Houses a drone's zoom camera and tilts with it. Datum: where the tilt axis crosses the lens axis. Left and right are as seen from the front.

- Camera block: 38 × 38 mm, from 26 mm ahead to 32 mm behind; two M2.5 threads in its back at 12 mm either side. Its card socket, 12.4 × 2.4 mm, reaches back to 39.8 mm, 17 mm below the axis; a 15 × 5 mm plug closes it, and its tether's stud needs a 2 mm hole at the same height, 16 mm left of the lens axis.
- Left: a motor flange, 17 mm across, faces the case at 28.5 mm; three M2 threads on a 12.5 mm circle. Its 7 mm pilot stands out 1 mm, and the camera's cables come through its middle. The motor's fixed housing begins at 32.5 mm. A fixed 2 mm pin, 10 mm straight behind the axis, reaches in to 27 mm and must stop the tilt at 112° down and 62° up.
- Right: a bearing cap with an 18 mm spigot.
- Top: a heat sink, 24.6 × 63.6 mm, with a lip 27 × 66 mm that runs from 34 mm ahead to 32 mm behind.
- Front: a bezel with four 2.2 mm tapping screws, 22 mm to either side of the lens axis and 22.5 mm above and below it.
- A crossbar passes 51 mm behind the axis.
- Outdoors; 100 a year.

So many openings on five sides suit nylon powder printing, which needs no mould. The case is a box with cut corners, 57 × 58 × 78 mm, with 1.6 mm walls and a 2 mm back.

The crossbar limits its length. Ending 40 mm behind the axis, with 1.5 mm chamfers, its rear edge sweeps a 48.5 mm radius and clears the bar by 2.5 mm.

On the left the wall thickens to 3 mm under the motor's flange. A raised ring there holds an arc slot, 3 mm wide, whose ends meet the fixed pin at both limits of tilt. The slot is blind, so it lets no water in.

The camera block rests on two posts and is screwed from behind. The right side has an 18.2 mm hole for the bearing cap, and the roof a 25 × 64 mm opening that the sink's lip covers. Four bosses at the front take the bezel's screws. Rain would creep in between the 1.6 mm rim and a bare bezel, so the rim gets an unbroken 1 mm bead of neutral-cure silicone sealant, outside the screw holes, before the bezel is screwed on. Rain would also creep in along the bezel's four screws and the camera block's two, so each gets a ring of the same sealant under its head. The card slot is in the back wall.

The model, in CadQuery:

```python
"""Camera case."""

import math
import cadquery as cq

CLEAR = {2: 2.4, 2.5: 2.9, 3: 3.4, 4: 4.5}  # clearance holes
PILOT = {2.2: 1.7, 2.9: 2.3}  # holes for tapping screws in nylon
JOINT_D = 27
JOINT_FLANGE_D = 17
JOINT_FACE = 4
JOINT_PILOT = 7
JOINT_HOLES = [(6.25 * math.cos(math.radians(a)), 6.25 * math.sin(math.radians(a))) for a in (60, 180, 300)]
STOP_PIN, STOP_OUT, STOP_R, STOP_SLOT = (2, 10), 5.5, 10, 3  # a pin in the housing's nose runs in an arc slot of the next link
STOP_DEPTH = STOP_OUT + 0.4
JOINT_TRAVEL = (-112, 62)  # degrees from stop to stop, for this case's tilt
CAMERA = (57, 58)
CAMERA_Y = (-38, 40)
CAMERA_CORNER = 7
CAMERA_WALL = 1.6
BEZEL_SCREWS = [(x, z) for x in (-22, 22) for z in (-22.5, 22.5)]
ZOOM_Y = (-26, 32)
ZOOM_SCREW_X = 12
SINK_HALF = 13.5
SINK_Y = (-34, 32)
SINK_LIP = 1.2
CARD_DOOR = (15, 5)
CARD_Z = -17
CARD_STUD_X = -16


def octagon_block(width, height, corner, span):
    """A block along Y with its four long edges cut off."""
    return (
        cq.Workplane("XZ", origin=(0, span[1], 0))
        .rect(width, height)
        .extrude(span[1] - span[0])
        .edges("|Y")
        .chamfer(corner)
    )


def across_x(x):
    """A workplane across X: its coordinates are (y, z), and it extrudes towards +X."""
    return cq.Workplane("YZ", origin=(x, 0, 0))


def across_y(y):
    """A workplane across Y: its coordinates are (x, z), and it extrudes towards -Y."""
    return cq.Workplane("XZ", origin=(0, y, 0))


def stop_slot(x):
    """The arc in which the joint's stop pin runs. This case turns about the tilt axis, past a fixed pin."""
    play = math.degrees((STOP_SLOT - STOP_PIN[0]) / 2 / STOP_R)
    low, high = JOINT_TRAVEL[0] + play, JOINT_TRAVEL[1] - play
    middle = (low + high) / 2
    inner, outer = STOP_R - STOP_SLOT / 2, STOP_R + STOP_SLOT / 2

    def polar(r, angle):
        return r * math.cos(math.radians(angle)), r * math.sin(math.radians(angle))

    return (
        across_x(x)
        .moveTo(*polar(outer, low))
        .threePointArc(polar(outer, middle), polar(outer, high))
        .tangentArcPoint(polar(inner, high), relative=False)
        .threePointArc(polar(inner, middle), polar(inner, low))
        .tangentArcPoint(polar(outer, low), relative=False)
        .close()
        .extrude(STOP_DEPTH)
    )


(width, height), (front, back), w = CAMERA, CAMERA_Y, CAMERA_WALL
left = -width / 2
zoom_screws = [(-ZOOM_SCREW_X, 0), (ZOOM_SCREW_X, 0)]

# sealant goes on the front rim, and under the heads of the bezel's and camera block's screws
case = octagon_block(width, height, CAMERA_CORNER, CAMERA_Y).faces(">Y").edges().chamfer(1.5)
case = case.union(across_x(left - JOINT_FACE + 0.7).circle((JOINT_D - 1) / 2).extrude(JOINT_FACE - 0.7))
case = case.cut(octagon_block(width - 2 * w, height - 2 * w, CAMERA_CORNER - 1, (front, back - 2)))

# screw bosses and the thicker wall behind the joint
case = case.union(across_y(front + 9).pushPoints(BEZEL_SCREWS).circle(6.5 / 2).extrude(9))
case = case.union(across_y(back - 1).pushPoints(zoom_screws).circle(7 / 2).extrude(back - 1 - ZOOM_Y[1]))
case = case.union(across_x(left).circle((JOINT_D - 1) / 2).extrude(3))

# pilot recess, cable way and three screw holes for the joint's flange
case = case.cut(across_x(left - JOINT_FACE).circle((JOINT_FLANGE_D + 0.6) / 2).extrude(JOINT_FACE))
case = case.cut(across_x(left).circle(JOINT_PILOT / 2 + 0.1).extrude(1.2))
case = case.cut(across_x(left).circle(2.5).extrude(3))
case = case.cut(across_x(left).pushPoints(JOINT_HOLES).circle(CLEAR[2] / 2).extrude(3))
case = case.cut(stop_slot(left - JOINT_FACE))

# heat sink opening
inset = SINK_LIP - 0.2
sink = (
    cq.Workplane("XY", origin=(0, sum(SINK_Y) / 2, height / 2 - w))
    .rect(2 * (SINK_HALF - inset), SINK_Y[1] - SINK_Y[0] - 2 * inset)
    .extrude(w)
    .edges("|Z")
    .fillet(2.5 - inset)
)
case = case.cut(sink)

case = case.cut(across_x(0).circle(18.2 / 2).extrude(width))
case = case.cut(across_y(front + 7).pushPoints(BEZEL_SCREWS).circle(PILOT[2.2] / 2).extrude(7))
case = case.cut(across_y(back).pushPoints(zoom_screws).circle(CLEAR[2.5] / 2).extrude(back - ZOOM_Y[1]))

# card door and its stud
case = case.cut(across_y(back).center(0, CARD_Z).slot2D(*CARD_DOOR).extrude(3))
case = case.cut(across_y(back).center(CARD_STUD_X, CARD_Z).circle(1).extrude(3))

result = case
```
